The gearbox of a valve actuator needs an upper support for its shafts. Heights are from the case's underside, x and y from the output axis. Three pillars end at 38.6, with M3 threads below, at (-4, 23), (60, 18.5) and (-15.5, -17). Hardened 4 mm axles reach 41.0 at (22.51, -5.20), (20.81, 14.23) and (40.31, 14.23); each may push sideways with 50 N. On the output axis a bush of 11.04 mm is pressed in from below, loaded with at most 106 N. The gears mesh with only 0.08 mm of backlash. The motor's shaft ends at 38.0. The cover's ceiling is at 42.5, and its room spans x = -21.7 to 69.4 and y = ±30.7, with 10 mm cut off the corners. In front of y = -9.1, from x = 40 on, a screw terminal must stay reachable from above. The space is dry and sealed. 2,000 a year.

All this plate has to do is hold four shafts at their right distances, so it is flat. The blank is laser-cut from 3 mm 6061, and every hole is then made in one set-up on the mill, because position errors would eat into the 0.08 mm of backlash.

At 3 mm the top lies at 41.6, 0.9 mm under the ceiling. The axles enter by 2.4 mm. Less their bevelled ends, 50 N gives 50 / (4 x 2) ≈ 6 MPa. Their holes are 4.03 mm, a close slip fit, so the plate drops over all three at once. The bush's hole is 11 mm, for a 0.04 mm press.

The M3 holes are countersunk to 6.8 mm, since cap heads would hit the cover.

The outline is a six-sided shape with 5 mm corners that takes in the pillars and axles. Its front edge slants to (40, -9.1) and then follows y = -9.1, which leaves the terminal open to a screwdriver.

The model, in build123d:

```python
"""Top plate. z = 0 is its underside, 38.6 above the case's underside."""

from math import cos, radians, sin
from build123d import *

M3_CLEAR = 3.4
M3_SINK = 6.8
POSE = -11  # angle of the output gear; it moves no axis
MODULE = 0.6
PINION_Z = 17
WHEEL_Z = 48
OUTPUT_Z = 60
MESH_ANGLES = [-13, 95, 0, -54]  # from each axis to the next, output first
SLIP_HOLE = 4.03
TOP_T = 3
THROUGH = [(-4, 23), (60, 18.5)]
FRONT_PILLAR = (-15.5, -17)
PILLARS = [*THROUGH, FRONT_PILLAR]
GUARD_Y = -9.1
TOP_OUTLINE, TOP_PLATE_R = [(-20, -23), (40, GUARD_Y), (66, GUARD_Y), (66, 24), (-8, 29), (-20, 5)], 5
TOP_BUSH_D = 11


def polar(r, angle, about=(0, 0)):
    return about[0] + r * cos(radians(angle)), about[1] + r * sin(radians(angle))


def gear_train():
    """Axis and angle of output gear, three compound gears and motor pinion, so that all teeth mesh."""
    train = [((0, 0), POSE)]
    for way, teeth in zip(MESH_ANGLES, (OUTPUT_Z, WHEEL_Z, WHEEL_Z, WHEEL_Z)):
        axis, angle = train[-1]
        train.append((polar(MODULE * (teeth + PINION_Z) / 2, way, axis), way + 180 + (180 - (angle - way) * teeth) / PINION_Z))
    return train


*GEARS, (MOTOR_AXIS, MOTOR_ANGLE) = gear_train()[1:]
AXLES = [axis for axis, _ in GEARS]


def rounded(points, radius):
    with BuildSketch() as sketch:
        Polygon(*points, align=None)
        fillet(sketch.vertices(), radius)
    return sketch.sketch


with BuildPart() as plate:
    with BuildSketch():
        add(rounded(TOP_OUTLINE, TOP_PLATE_R))
        Circle(TOP_BUSH_D / 2, mode=Mode.SUBTRACT)
        with Locations(*AXLES):
            Circle(SLIP_HOLE / 2, mode=Mode.SUBTRACT)
    extrude(amount=TOP_T)
    with Locations(*[(*place, TOP_T) for place in PILLARS]):
        CounterSinkHole(M3_CLEAR / 2, M3_SINK / 2, counter_sink_angle=90)

result = plate.part
```
